Design the shaft of a brake motor, 200 a year. It turns at up to 3,560 rpm, with 17 Nm peak from the rotor and 16 Nm from the brake. Positions run along the axis from the machine's middle:

- encoder, face at 18; it reads a 6 x 3 mm magnet in the shaft's end, about 2 mm away
- brake disc, 35 to 56, bore 19
- ball bearing 6204, 62 to 76, bore 20
- rotor, 80 to 108, bore 30, bonded and keyed, fitted from the encoder's end
- ball bearing 6205, 112 to 127, bore 25
- gearbox sun, 138 to 179, with a blind bore of 19 that ends at 166

All keys are 6 x 6 x 18 mm, centred at 46, 94 and 152. Nothing near the magnet may draw off its field. The motor is sealed, but the sun's end runs in the gearbox's input.

The magnet settles the material: a carbon-steel shaft would short its field, so this is 304 stainless, turned, with the seats ground.

The diameters fall away from a 33 mm collar between rotor and front bearing, so the rotor and both bearings slide on from their own ends and stop at shoulders. The rotor's seat is 29.96 mm, to leave room for the bond. The bearing seats are 0.01 mm over size for a light press fit, and both 19 mm ends are 18.98 for sliding fits.

The shaft runs from 20 to 165, which puts the magnet, in a pocket 6.1 mm wide and 3 deep, 2 mm from the encoder.

Its weakest place is a keyed end. Counting only the 15.5 mm core beside the keyway, 17 Nm gives 23 MPa of shear. The key presses with 1,790 N on 12 x 3 mm of the shaft, or 50 MPa, well below 304's yield of about 210. The key seats are milled 0.03 mm tight.

The model, in build123d:

```python
"""Rotor shaft. Stainless, so that it doesn't short the field of the encoder's magnet."""

from build123d import *

BOND_PLAY = 0.04
STACK_U = (80, 108)
FRONT_BEARING, FRONT_BEARING_U = (25, 52, 15), 112  # 6205
REAR_BEARING, REAR_BEARING_U = (20, 47, 14), 62  # 6204
SHAFT_U, SHAFT_ROTOR_D, SHAFT_END_D, SHAFT_COLLAR_D, MAGNET_SEAT = (20, 165), 30, 19, 33, (6.1, 3)
KEY_W, KEY_L, KEY_SUNK, KEY_FIT, KEY_US = 6, 18, 3.5, 0.03, (46, 94, 152)  # DIN 6885 keys of brake, rotor and sun in P9 seats
SHAFT_SEATS = (REAR_BEARING[0] + 0.01, SHAFT_ROTOR_D - BOND_PLAY, FRONT_BEARING[0] + 0.01)  # bearings k5, the rotor bonded


def outline(points, plane=Plane.XY):
    """A closed outline; a third number rounds that corner."""
    with BuildSketch() as sketch:
        Polygon(*[p[:2] for p in points], align=None)
        for p in points:
            if len(p) > 2:
                fillet(sketch.vertices().sort_by_distance((*p[:2], 0))[0], p[2])
    face = sketch.sketch.face()
    return plane * (face if face.normal_at().Z > 0 else -face)


def half_section(points):
    """The half section (radius, z) of a round piece; a third number chamfers that corner."""
    corners = []
    for before, p, after in zip([points[-1], *points], points, [*points[1:], points[0]]):
        here = Vector(p[:2])
        corners += [here + (Vector(q[:2]) - here).normalized() * p[2] for q in (before, after)] if len(p) > 2 else [here]
    return outline([(c.X, c.Y) for c in corners], Plane.XZ)


KEY_SEATS = list(zip(KEY_US, (SHAFT_END_D / 2, SHAFT_ROTOR_D / 2, SHAFT_END_D / 2)))

end, (rear, rotor, front) = (SHAFT_END_D - 0.02) / 2, [d / 2 for d in SHAFT_SEATS]
collar, nose = REAR_BEARING_U + REAR_BEARING[2], FRONT_BEARING_U + FRONT_BEARING[2] + 1
with BuildPart() as part:
    revolve(half_section([(0, SHAFT_U[0]), (end, SHAFT_U[0], 0.8), (end, REAR_BEARING_U - 3.5), (rear, REAR_BEARING_U - 2), (rear, collar), (13, collar), (13, STACK_U[0]),
                          (rotor, STACK_U[0], 0.5), (rotor, STACK_U[1]), (SHAFT_COLLAR_D / 2, STACK_U[1]), (SHAFT_COLLAR_D / 2, FRONT_BEARING_U), (front, FRONT_BEARING_U),
                          (front, nose, 0.8), (end, nose), (end, SHAFT_U[1], 0.8), (0, SHAFT_U[1])]), Axis.Z)
    with Locations(Plane(origin=(0, 0, SHAFT_U[0]), z_dir=(0, 0, -1))):
        Hole(MAGNET_SEAT[0] / 2, MAGNET_SEAT[1])  # the encoder's magnet
    for u, r in KEY_SEATS:
        with BuildSketch(Plane.YZ.offset(r - KEY_SUNK)):
            with Locations((0, u)):
                SlotOverall(KEY_L - KEY_FIT, KEY_W - KEY_FIT, rotation=90)
        extrude(amount=KEY_W, mode=Mode.SUBTRACT)

result = part.part
```
